The head closes a bellows pump's liquid chamber and carries its valves and ports. Datum: centre of the back face, z towards the bellows; mm.

- Back plate: flat, two 5 dowels at x ±20, 6 proud.
- Bellows: bore 100, folds from z 46; flange 145.6 × 5 seated at z 39; tongue 112/100, 3.5 long, sealed on both flanks; backing O-ring 130 × 2.5.
- Cylinder 154/128 clamps flange and head at z 44 with 10 kN.
- Valves at y ±20.5, M36 × 1.5, bodies seated at z 38. Suction (−y): 90° poppet cone, 17 across at z 38. Discharge (+y): body ends at z 60; its 27.6 poppet slides in the head, tail at z 11, lift 5.
- Unions on ±y at z 20, shoulders 76 out: G3/4 × 13, pilot 24 to depth 18, lip 21.9/18.1 to 20.5, bore 16, hexagon 33 over corners, O-ring 27 × 1.5.
- Tie sleeves leave 160 diameter.
- Hot acids and alkalis, 100 °C, 0.5 MPa; no metal or rubber wetted.
- 600 a year.

Every passage is wetted by hot acid, so the head is one piece of PTFE, turned from bar and then drilled and milled.

A 16 mm gallery runs straight in from each union. On the suction side a 15 mm throat rises from it to a 90° seat at z 38. On the discharge side the gallery meets a 28 mm well, which guides the poppet with 0.4 mm of play; its floor at z 6 ends the 5 mm lift. A tower 97 mm across rises to z 60 and gives both M36 threads their depth, with 5 mm of PTFE between them.

The bellows' groove is 111.9/100.1, so the tongue is 0.1 mm tight on each diameter. Each port's floor has a ring groove 21.8/18.2 that grips the union's lip in the same way. The O-rings lie behind these joints, out of the liquid.

The rim stops at z 43.9, so the cylinder squeezes the bellows' flange by 0.1 mm before it reaches the head. The dowel holes are 5.4 mm, loose enough for the PTFE to grow.

CAD program (FreeCAD, mm):

```python
"""Head."""

import FreeCAD as App
import Part
from FreeCAD import Vector

M36_D, M36_DRILL = 36, 34.5
PIPE_3_4_D, PIPE_3_4_DRILL = 26.44, 24.5
TIGHT = 0.1
PLAY = 0.1
ROOM = 0.4
DOWEL_D = 5
DOWEL_X = 20
DOWEL_HOLE_H = 7
HEAD_D = 156
HEAD_T = 44
PORT_Z = 20
CYL_BORE = 128
PORT_FACE = 76
PASSAGE = 16
GALLERY_L = 64
SEAL_W, SEAL_H = 3.5, 1.9  # grooves for 2.5 cord, which lies against their outer wall
PORT_SEAL_W, PORT_SEAL_H = 1.8, 1.2  # seats for 1.5 cord
SEAL_D = CYL_BORE + 2 * SEAL_W
BELLOWS_BORE = 100
FLANGE_D, FLANGE_T, FOLDS_FROM, TONGUE_D, TONGUE_H = 146, 5, 7, 112, 3.5
TOWER_D, TOWER_TOP = 97, 60
SQUEEZE = 0.1  # the cylinder presses the flange's edge this far before the head's rim closes; drawn unpressed
FLANGE_FLOOR = HEAD_T - FLANGE_T
SPIGOT_D, SPIGOT_TOP = BELLOWS_BORE + TIGHT, FLANGE_FLOOR + FOLDS_FROM
TOWER_FOOT = SPIGOT_TOP + (SPIGOT_D - TOWER_D) / 2
VALVE_Y = 20.5
VALVE_FLOOR = 38
VALVE_TAP = 19.5
THROAT_D = 15
SEAT_D = 17
CASE_BORE = 28
CASE_DEPTH = 48
SEAT_DEPTH = 16
SEAT_L = TOWER_TOP - VALVE_FLOOR
WELL_FLOOR = VALVE_FLOOR + SEAT_DEPTH - CASE_DEPTH
LIQUID_HEX_D, LIQUID_STUD_L, LIQUID_PILOT_L, LIQUID_LIP_L = 33, 13, 5, 2.5
HEX_FROM = 6
SPOT_ROOM = 1
PORT_TAP = 15.3
LIP_D, LIP_BORE = 21.8, 18.2  # the ring groove in each liquid port's floor, which grips the fitting's lip on both flanks
PORT_FLOOR = LIQUID_STUD_L + LIQUID_PILOT_L + PLAY
UP = Vector(0, 0, 1)
DOWELS = [(-DOWEL_X, 0), (DOWEL_X, 0)]


def section(*points):
    """Half section of a round piece, from (diameter, z) points."""
    corners = [Vector(d / 2, 0, z) for d, z in points]
    return Part.Face(Part.makePolygon(corners + corners[:1]))


def hole(d, depth, mouth, out=UP):
    """Cutter for a hole that runs inward from its mouth, against the direction out."""
    return Part.makeCylinder(d / 2, depth, mouth, out * -1)


def port_seat(hex_d, stud_d, mouth, out):
    """Spot face and O-ring seat for a union whose shoulder lies at the mouth."""
    spot = Part.makeCylinder((hex_d + SPOT_ROOM) / 2, HEX_FROM, mouth, out)
    seat_d = round(stud_d + 2 * PORT_SEAL_W, 1)
    return [spot, hole(seat_d, PORT_SEAL_H, mouth, out)]


RIM = HEAD_T - SQUEEZE
SEAL_FLOOR = FLANGE_FLOOR - SEAL_H
TONGUE_FLOOR = FLANGE_FLOOR - TONGUE_H - PLAY
head = section(
    (0, 0), (HEAD_D, 0), (HEAD_D, RIM),
    (FLANGE_D, RIM), (FLANGE_D, FLANGE_FLOOR),
    (SEAL_D, FLANGE_FLOOR), (SEAL_D, SEAL_FLOOR), (CYL_BORE, SEAL_FLOOR), (CYL_BORE, FLANGE_FLOOR),
    (TONGUE_D - TIGHT, FLANGE_FLOOR), (TONGUE_D - TIGHT, TONGUE_FLOOR), (SPIGOT_D, TONGUE_FLOOR),
    (SPIGOT_D, SPIGOT_TOP), (TOWER_D, TOWER_FOOT), (TOWER_D, TOWER_TOP), (0, TOWER_TOP),
).revolve(Vector(0, 0, 0), UP, 360)

# suction seat
suction = Vector(0, -VALVE_Y, VALVE_FLOOR)
cuts = [
    hole(THROAT_D, VALVE_FLOOR - PORT_Z, suction),
    Part.makeCone(SEAT_D / 2, THROAT_D / 2, (SEAT_D - THROAT_D) / 2, suction, UP * -1),
]
# the discharge poppet's well
cuts.append(hole(CASE_BORE, VALVE_FLOOR - WELL_FLOOR, Vector(0, VALVE_Y, VALVE_FLOOR)))

for side in (-1, 1):
    valve = Vector(0, side * VALVE_Y, TOWER_TOP)
    cuts.append(hole(M36_D, VALVE_TAP, valve))
    cuts.append(hole(M36_DRILL, SEAT_L, valve))

    out = Vector(0, side, 0)
    port = Vector(0, side * PORT_FACE, PORT_Z)
    cuts += port_seat(LIQUID_HEX_D, PIPE_3_4_D, port, out)
    cuts.append(hole(PIPE_3_4_D, PORT_TAP, port, out))
    cuts.append(hole(PIPE_3_4_DRILL, PORT_FLOOR, port, out))
    floor = port - out * PORT_FLOOR
    cuts.append(hole(LIP_D, LIQUID_LIP_L, floor, out).cut(hole(LIP_BORE, LIQUID_LIP_L, floor, out)))
    cuts.append(hole(PASSAGE, GALLERY_L, port, out))

for x, y in DOWELS:
    cuts.append(hole(DOWEL_D + ROOM, DOWEL_HOLE_H, Vector(x, y, 0), UP * -1))

for cutter in cuts:
    head = head.cut(cutter)

result = head.removeSplitter()
Part.show(result)
```
